The electrical bay of a mobile robot is open along both sides, between the body's side wall and the rail under the deck. A removable cover must keep out what the tyres throw up.

Heights are from the floor, widths from the robot's centre line, lengths from the middle of the body.
- Side wall: outer face at 215 mm, top edge at 372 mm, M4 threads at 360 mm height, at 0 and ±310 mm.
- Rail: outer face at 175 mm, from 492 to 504 mm height, M4 threads at 499 mm, at ±150 mm.
- End walls: 756 mm apart over their outer faces. Their edges rise upright at 215 mm to a height of 430 mm, then slope in to the rail's lower corner.
- The deck lies on the rail.
- Tyres begin at 280 mm.
- Two per robot, 60 a year. The technician takes them off with a hand tool.

The cover follows the end walls' edges: upright, sloping in, upright again. That takes two bends in one sheet, 756 mm long, so it closes over both end walls. I use 2 mm 5052, because the cover carries nothing and is lifted off by hand.

Its lower edge hangs to 348 mm, 24 mm below the side wall's top, so thrown dirt meets a lap and not an open joint. The top edge ends at 503.3 mm, 0.7 mm under the deck. Two bends can leave it 0.5 mm too high: with a gap of only 0.2 mm it would then jam against the deck, while this one still leaves 0.2 mm. Three screws hold it below and two above, all from outside.

The top flange is only about 10 mm high. Its two holes lie some 3 mm from the bend and would be pulled out of shape if they were cut in the flat sheet. They are drilled after bending; the lower three are laser cut. The edges are brushed to a 0.3 mm break while the sheet is flat, and the cover is powder coated.

CAD program (build123d, mm):

```python
"""Bay cover."""

import math
from collections import namedtuple
from build123d import *

DECK_Z = 510
LEAD_IN = 0.5
PITCH = {3: 0.5, 4: 0.7, 5: 0.8, 6: 1, 8: 1.25, 10: 1.5, 12: 1.75}
CLEAR = {3: 3.4, 4: 4.5, 5: 5.5, 6: 6.6, 8: 9, 10: 11}
SLOT_ARC = 80
DECK_T = 6
EDGE_BREAK = 0.3  # on the sheets' cut edges that a hand meets
TUB_W = 430
TUB_L = 750
TUB_Z1 = 372
TUB_T = 3
EAVE_Z, BAY_COVER_T, BAY_SCREW_YS, RAIL_SCREW_YS = 430, 2, (-310, 0, 310), (-150, 150)  # the covers over the tub's sides
RAIL_X = 155
RAIL_W = 40
RAIL_T = 12
RAIL_Z = DECK_Z - DECK_T - RAIL_T
ADD, CUT = Mode.ADD, Mode.SUBTRACT


def across_x(x, way=1, y=0, z=0):
    """The plane at x that looks along way * X; its own x is Y."""
    return Plane((x, y, z), x_dir=(0, 1, 0), z_dir=(way, 0, 0))


def outline(points, plane=Plane.XY):
    return plane * Face(Wire.make_polygon([(*p, 0) for p in points]))


def rods(d, z0, z1, at=((0, 0),), plane=Plane.XY, mode=ADD):
    with BuildSketch(plane.offset(z0)) as sketch:
        with Locations(*at):
            Circle(d / 2)
    extrude(sketch.sketch, z1 - z0, dir=plane.z_dir, mode=mode)


def bent_strip(points, thickness, width, plane, radius=None):
    """Bent sheet from its middle line, drawn on the plane and reaching half the width to each side."""
    with BuildSketch(plane) as section:
        with BuildLine():
            FilletPolyline(*points, radius=(radius or thickness) + thickness / 2)
        trace(line_width=thickness)
    extrude(section.sketch, width / 2, dir=plane.z_dir, both=True)


Cut = namedtuple("Cut", "kind plane d depth at", defaults=([(0, 0)],))


def pilot_depth(cut):
    """How deep the drill's full diameter goes."""
    return cut.depth + {"tap": 3 * PITCH.get(cut.d, 0), "ream": 1}.get(cut.kind, 0)


def pilot_d(cut):
    return {"tap": round(cut.d - PITCH.get(cut.d, 0), 1), "ream": round(cut.d - 0.2, 1)}.get(cut.kind, cut.d)


def machine(cuts, mode=CUT):
    for cut in cuts.values():
        if cut.kind in ("slot", "arc"):
            with BuildSketch(cut.plane) as slot:
                if cut.kind == "arc":
                    SlotArc(Edge.make_circle(cut.at[0], start_angle=cut.at[1] - SLOT_ARC / 2, end_angle=cut.at[1] + SLOT_ARC / 2), cut.d)
                else:
                    SlotCenterPoint((Vector(cut.at[0]) + Vector(cut.at[1])) / 2, cut.at[1], cut.d)
            extrude(slot.sketch, cut.depth, dir=-cut.plane.z_dir, mode=mode)
            continue
        mouth = [(cut.d + 2 * LEAD_IN, 0), (cut.d, -LEAD_IN)] if cut.kind == "bore" else [(cut.d, 0)]
        floor = [(0, -cut.depth)]
        if cut.kind in ("drill", "tap", "ream"):
            step = [] if cut.kind == "drill" else [(pilot_d(cut), -cut.depth), (pilot_d(cut), -pilot_depth(cut))]
            floor = [*step, (0, -pilot_depth(cut) - pilot_d(cut) / 2 * math.tan(math.radians(20)))]
        section = outline([(d / 2, z) for d, z in [(0, 0), *mouth, (cut.d, -cut.depth), *floor]], Plane.XZ)
        with Locations(*spots(cut)):
            add(Solid.revolve(section, 360, Axis.Z), mode=mode)


def spots(cut, lift=0):
    """The places of a pattern's holes, lifted off its plane."""
    return [cut.plane.location * Pos(x, y, lift) for x, y in cut.at]


BAY_SCREWS, RAIL_SCREWS = [(y, TUB_Z1 - 12) for y in BAY_SCREW_YS], [(y, RAIL_Z + 7) for y in RAIL_SCREW_YS]
BAY_COVER_CUTS = {"rail screws": Cut("drill", across_x(RAIL_X + RAIL_W / 2, -1), CLEAR[4], BAY_COVER_T + 0.5, [(y, -z) for y, z in RAIL_SCREWS])}


def bay_cover_as_cut():  # closes the electrical bay against the wheel well; its two bends can lift the top edge by 0.5 toward the deck
    wall, rail = (TUB_W + BAY_COVER_T) / 2, RAIL_X + (RAIL_W + BAY_COVER_T) / 2
    with BuildPart() as cover:
        bent_strip([(wall, TUB_Z1 - 24), (wall, EAVE_Z + 1), (rail, RAIL_Z + 1), (rail, RAIL_Z + RAIL_T - 0.7)], BAY_COVER_T, RAIL_L, Plane.XZ)
        rods(CLEAR[4], 0, TUB_W, BAY_SCREWS, across_x(0), CUT)
        machine(BAY_COVER_CUTS)
    return cover.part


RAIL_L = TUB_L + 2 * TUB_T
blank = bay_cover_as_cut()
thickness = BAY_COVER_T

with BuildPart() as sheet:
    add(blank)
    rims = [e for f in sheet.faces() if 2 * f.area > thickness * f.outer_wire().length for e in f.outer_wire().edges()]
    chamfer([e for e in rims if sum(map(e.is_same, rims)) == 1 and e.length > 2 * EDGE_BREAK], EDGE_BREAK)

result = sheet.part
```
